Something has to keep the front bearing of a servo motor in its housing when the shaft is pushed rearward with 490 N.

Take the bearing's rear face as datum, positive to the rear. The bearing is 62 mm outside, and the flat of its outer ring runs from about 52 to 61 mm. Only that ring may be touched. The housing hub ends 0.15 mm in front of the datum and has four M3 threads at radius 35, 90° apart. A shaft collar of 39 mm turns in the middle. The wound stator surrounds the hub with a 79 mm bore. A turning ring of 62 mm diameter begins at 3 mm, and the rotor, 77.5 mm across, at 5.5 mm; screw heads must stay clear of both. It is dry inside, up to about 100 °C. Quantity: 20,000 a year.

With 3 mm to the first turning part, a flat plate is all that fits, and a flat plate is all it takes. It is stamped from 1.5 mm DC01 and zinc plated.

The hole is 55 mm, so the plate laps the flat of the outer ring by 3 mm and stays well away from the inner ring and collar. The outside is 78 mm. That leaves 0.5 mm to the stator all round and 2.3 mm of metal outside the 3.4 mm screw holes.

The bearing stands 0.15 mm proud of the hub, so the screws pull the plate onto the ring before it can touch the hub, and the ring is always clamped. Each screw takes 490/4 = 123 N. The screws sit only 4 mm outside the bearing, which keeps the bending short. Low button heads on spring washers end about 4.2 mm behind the datum, outside the turning ring and in front of the rotor.

The part in OpenSCAD (millimetres):

```openscad
// Bearing retainer.

$fn = 96;

diagonals = [45, 135, 225, 315];
abutment_d = 55;
retainer_d = 78;
retainer_t = 1.5;
retainer_screw_r = 35;
clearance_m3 = 3.4;
eps = 0.01;

difference() {
    cylinder(d = retainer_d, h = retainer_t);
    translate([0, 0, -eps])
        cylinder(d = abutment_d, h = retainer_t + 2 * eps);
    for (angle = diagonals)
        rotate([0, 0, angle])
            translate([retainer_screw_r, 0, -eps])
                cylinder(d = clearance_m3, h = retainer_t + 2 * eps);
}
```
